When a child twists a robot's wheel, the steering servo must not be forced. This hub sits on the servo's shaft and drives a gear that can let go. Datum: the gear's underside, Z up the shaft.

- Servo: 15-tooth spline, 3.9 mm across, top at Z 2.05, with an M2 thread. The boss round it ends at Z −1.4.
- Gear: nylon, 3.8 mm thick, root circle 14 mm. It turns and lifts on this hub.
- Spring above the gear: 6.6 mm inside, 8 mm outside, 5 N at a length of 5.8 mm, held by the M2 screw's 8 mm washer.
- The gear slips at about 0.075 N m, in both directions, below the servo's 0.1 N m stall.
- After slipping, it may engage again in one position only.
- Greased, indoors, for years of play.
- 40,000 a year.

The hub has to drive, release and find its place again. Three ridges on a flange do all three. Their flanks slope at 45° both ways, so that the gear climbs 0.8 mm and slips alike in either direction. They stand at 0°, 110° and 230°. The gaps are unequal, so the gear drops in at one place only.

The flange is 12.8 mm across, which keeps the ridges inside the gear's root circle. Its underside at Z −1.2 clears the servo's boss by 0.2 mm.

A 6.2 mm sleeve guides gear and spring. It ends at Z 9.6, where the screw's washer lands. The spring's length is then 5.8 mm however hard the screw is driven.

Acetal slides well on the nylon gear and moulds the small spline cleanly. The slip torque depends on the grease, and is to be tested.

The part in FreeCAD (millimetres):

```python
"""Saver hub. It goes on the centred servo with its first ridge, the one along +X, toward the shaft that steers the wheel."""

import math
import FreeCAD as App
import Part
from FreeCAD import Vector

wheel_r = 20
neck_z = 27.7
floor_z = wheel_r + neck_z
deck_z = floor_z + 2
gear_z = 71.1
gear_width = 3.8
servo_size = (20, 8.6, 18)
spline_d = 3.9
spline_top = 5.45
servo_z = deck_z + servo_size[2]
saver_r, saver_sleeve_d, saver_climb, saver_teeth = 6.4, 6.2, 0.8, (0, 110, 230)  # uneven, so that the gear drops in at one place only
saver_fitted = 5.8
Z = Vector(0, 0, 1)


def polar(r, degrees):
    return r * math.cos(math.radians(degrees)), r * math.sin(math.radians(degrees))


def slope(degrees):
    return math.tan(math.radians(degrees))


def polygon(points):
    return Part.Face(Part.makePolygon(points + points[:1]))


def post(d, start, end, draft=0.7):
    """A boss or a core pin, d across at start, that widens toward end."""
    way = end - start
    return Part.makeCone(d / 2, d / 2 + way.Length * slope(draft), way.Length, start, way)


def serration(d, z):
    """A micro servo's 15-tooth spline."""
    return polygon([Vector(*polar(d / 2 - 0.2 * (k % 2), 12 * k), z) for k in range(30)])


def saver_ridges(reach, tip):
    """Three ridges with flanks at 45 degrees, which are 2 wide at Z = 0."""
    x = saver_sleeve_d / 2 - 0.5
    profile = polygon([Vector(x, y, z) for y, z in ((-1.2, -0.2), (1.2, -0.2), (1 - tip, tip), (tip - 1, tip))])
    ridge = profile.extrude(Vector(reach - x, 0, 0))
    return [ridge.rotated(Vector(0, 0, 0), Z, angle) for angle in saver_teeth]


saver_z = (-1.2, gear_width + saver_fitted)  # its ends, from the gear's underside

(low, top), r, seat = saver_z, saver_sleeve_d / 2, servo_z + spline_top - gear_z
profile = [(1.1, low), (saver_r, low), (saver_r, -0.1), (r, -0.1), (r - 0.09, top - 0.4), (r - 0.5, top), (1.4, top), (1.2, top - 0.3), (1.1, seat)]
hub = polygon([Vector(x, 0, z) for x, z in profile]).revolve(Vector(0, 0, 0), Z, 360)
hub = hub.multiFuse(saver_ridges(saver_r - 0.15, saver_climb)).removeSplitter()
hub = hub.cut(serration(spline_d, seat).extrude(Z * (low - seat)))
hub = hub.cut(post(spline_d - 0.6, Z * (low + 0.6), Z * (low - 0.1), 45)).removeSplitter()

result = hub
Part.show(result)
```
